A small steel dog stops the roll of the robot's forearm. It lies in a curved groove with one of these buffers on either side, and they must both cushion it and bring it back to the middle.

From the roll axis, the groove's mean radius is 40.5 mm. It is 7 mm wide and 10.5 mm deep, with half-round ends whose centres lie 42° either side of the dog's centre. The dog is 16 mm long, with flat, parallel ends. It has to rest within 0.5 mm of the middle, since the stop acts only 0.75° beyond the working range. The turning link passes 1 mm above the groove.

An overrun at full speed brings 1.8 J, all of it into one buffer. We need 400 a year, two in each arm.

Two jobs set this shape: taking 1.8 J and centring the dog. NBR rubber of 90 Shore A does both, cut from 10 mm sheet so that 0.5 mm stays free above it.

The flat end lies 7.7 mm from the dog's middle, while the dog's own end lies at 8 mm. Each buffer is therefore squeezed by 0.3 mm, and the pair holds the dog centred without play.

The width is 5 mm in the 7 mm groove, because rubber needs space to bulge before it can shorten. About 25 mm of length gives 1.25 cm³. At an estimated 2.4 J/cm³ that takes 3.0 J against the 1.8 J needed.

The far end is round and reaches the end of the groove, where it is glued.

CAD program (CadQuery, mm):

```python
"""Roll buffer."""

import math
import cadquery as cq

# radius, sweep, wide, thick, groove
BUFFER = {1: (61.5, 55, 10.5, 15, 12), 2: (52, 72, 11, 15, 15), 3: (49, 55, 6.5, 15, 9), 4: (40.5, 42, 5, 10, 7), 5: (32, 42, 5, 10, 7)}
ROLL_DOG = (6.8, 16, 11.2)
DOG_GRIP = 0.3


def polar(radius, angle):
    return radius * math.cos(angle), radius * math.sin(angle)


j = 4
clear = ROLL_DOG[1] / 2 - DOG_GRIP

radius, sweep, wide, thick, groove = BUFFER[j]
inner = radius - wide / 2
outer = radius + wide / 2
end = math.radians(sweep) + (groove - wide) / 2 / radius

# middle of the rounded end
x, y = polar(radius, end)
tip = (x - wide / 2 * math.sin(end), y + wide / 2 * math.cos(end))

inner_start = (math.sqrt(inner**2 - clear**2), clear)
outer_start = (math.sqrt(outer**2 - clear**2), clear)

result = (
    cq.Workplane("XY")
    .moveTo(*inner_start)
    .lineTo(*outer_start)
    .threePointArc(polar(outer, end / 2), polar(outer, end))
    .threePointArc(tip, polar(inner, end))
    .threePointArc(polar(inner, end / 2), inner_start)
    .close()
    .extrude(thick)
)
```
